A robot finger swings sideways and bends at its knuckle; this block joins both axes. Origin on the swing axis, y toward the back of the hand, z toward the fingertip.
- A 6 mm steel axle along y turns with the block. It runs in two walls of 6.2 mm radius, whose facing sides are at y = 2.5 and y = 11. The front wall and its bushing reach forward to y = −1.5.
- Finger core: a fork 10.4 mm wide inside, on a 2 mm pin at (−2.5, 11). The pin is fixed in the core and turns here.
- Drive link: 3 mm thick, on a 2 mm pin at (−7.5, 7). The pin is fixed here and the link turns on it.
- Swing ±20°, bend 0 to 85°.
- With the motors stalled in a grip, the link's pin is pushed toward the palm's heel with 110 N, and the knuckle pin pulled toward the tip with 30 N. At full bend the push on the link's pin can reach 240 N.
- Room temperature; 400 a year.

Both pins stand in front of the walls, so the load bends the neck between the hub and the pins: 110 × 14.2 − 30 × 9.2 = about 1,290 N mm. A neck 10 mm wide and 8.1 mm deep sees 12 MPa, and up to about 240 × 14.2 / 109 mm³ = 31 MPa at full bend. PLA carries that, provided the pull runs along the layers. The block is therefore printed on its rear face, solid, in 0.1 mm layers; 400 a year need no mould.

That suits the neck, but the head reaches forward, and its pull runs across the layers. Where the slot ends, 7.8 mm behind the link's pin, the two cheeks are together 6.6 mm wide. With a radius of 2.8 mm round the knuckle pin they would be 6.9 mm high there and see up to 240 × 7.8 / 52 mm³ = 36 MPa at full bend, and PLA holds only about 30 MPa across its layers. The outline's radius round that pin is therefore 5.5 mm. This makes the cheeks 9.1 mm high and lowers their pull to 240 × 7.8 / 91 mm³ = 21 MPa. The head's highest pull is then at its root, above the hub's front face: 240 × 10.2 / 112 mm³ = 22 MPa. The larger radius still clears the finger's shell, which passes 6 mm from the knuckle pin. Printing the block on its side is no way out, since the axle would then strain the thin hub across the layers.

The hub is 8.1 mm long and leaves 0.2 mm to each wall. The head starts at z = 6.7, half a millimetre above the walls' radius, so it swings over them. A width of 10 mm leaves 0.2 mm on each side in the fork, and a 3.4 mm slot does the same for the link.

A printed hole is too rough for these fits, so all three are reamed in a jig: 5.97 mm to grip the axle, 1.985 mm to hold the link's pin and 2.03 mm to let the knuckle pin turn. Chamfered mouths lead the pins in.

CAD program (CadQuery, mm):

```python
"""Gimbal."""

from math import acos, atan2, cos, degrees, dist, radians, sin
import cadquery as cq

KNUCKLE = (-2.5, 11)  # proximal core on the gimbal
LINK_ROOT = (-7.5, 7)  # link on the gimbal
PIN_TIGHT = 1.985
PIN_FREE = 2.03
EYE_R = 2.8
HEAD_R = 5.5  # round the knuckle pin; the head is bent across its printed layers
INNER_W = 10
LINK_W = 3
SIDE_PLAY = 0.2
LEAD_IN = 0.3
SERVO_SEAT = 2.5
REAR_WALL = 11
END_PLAY, HEAD_UNDER = 0.2, 6.7
AXLE_SEAT = 5.97


def polar(r, angle, about=(0, 0)):
    return about[0] + r * cos(radians(angle)), about[1] + r * sin(radians(angle))


def bearing_of(a, b):
    return degrees(atan2(b[1] - a[1], b[0] - a[0]))


def tangents(corners):
    """The straight runs of a belt laid anticlockwise round corners (u, v, r); r is negative in a hollow and 0 at a sharp corner."""
    runs = []
    for a, b in zip(corners, corners[1:] + corners[:1]):
        normal = bearing_of(a, b) - degrees(acos((a[2] - b[2]) / dist(a[:2], b[:2])))
        runs.append((polar(a[2], normal, a), polar(b[2], normal, b), normal))
    return runs


def outline(corners):
    """The closed wire of that belt, across X."""
    runs = tangents(corners)
    belt = cq.Workplane("YZ").moveTo(*runs[-1][1])
    for corner, before, after in zip(corners, runs[-1:] + runs, runs):
        if corner[2]:
            turn = (after[2] - before[2]) % 360 - 360 * (corner[2] < 0)
            belt = belt.threePointArc(polar(corner[2], before[2] + turn / 2, corner), after[0])
        belt = belt.lineTo(*after[1])
    return belt.close()


def at_y(y):
    """A workplane across Y, with X and Z as its axes; it faces the palm."""
    return cq.Workplane("XZ", origin=(0, y, 0))


def cross_hole(at, d, width):
    """The cutter for a hole across the digit with a lead-in at both mouths."""
    r, end = d / 2, width / 2
    return (
        cq.Workplane("XY", origin=(0, *at))
        .polyline([
            (-end, 0),
            (end, 0),
            (end, r + LEAD_IN),
            (end - LEAD_IN, r),
            (-end + LEAD_IN, r),
            (-end, r + LEAD_IN),
        ])
        .close()
        .revolve(360, (0, 0, 0), (1, 0, 0))
    )


front, back = SERVO_SEAT + END_PLAY, REAR_WALL - END_PLAY

gimbal = outline([
    (front, 0, 0),
    (back, 0, 0),
    (back - 4, 9, 4),
    (*KNUCKLE, HEAD_R),
    (*LINK_ROOT, EYE_R - 0.2),
    (-3.5, HEAD_UNDER, 0),
    (front, HEAD_UNDER, 0),
]).extrude(INNER_W / 2, both=True)

# hub
gimbal = gimbal.union(at_y(back).circle(INNER_W / 2).extrude(back - front))

# slot for the link
slot = (
    cq.Workplane("YZ")
    .center(KNUCKLE[0] + EYE_R - 10, HEAD_UNDER + 7)
    .rect(20, 20)
    .extrude(LINK_W / 2 + SIDE_PLAY, both=True)
    .cut(cq.Workplane("XY").box(INNER_W, 7, 2 * HEAD_UNDER - 1))
)
gimbal = gimbal.cut(slot)

# the axle's seat
gimbal = (
    gimbal.copyWorkplane(at_y(front))
    .pushPoints([(0, 0)])
    .cskHole(AXLE_SEAT, AXLE_SEAT + 2 * LEAD_IN, 90)
)

gimbal = gimbal.cut(cross_hole(KNUCKLE, PIN_FREE, INNER_W))
gimbal = gimbal.cut(cross_hole(LINK_ROOT, PIN_TIGHT, INNER_W))

result = gimbal
```
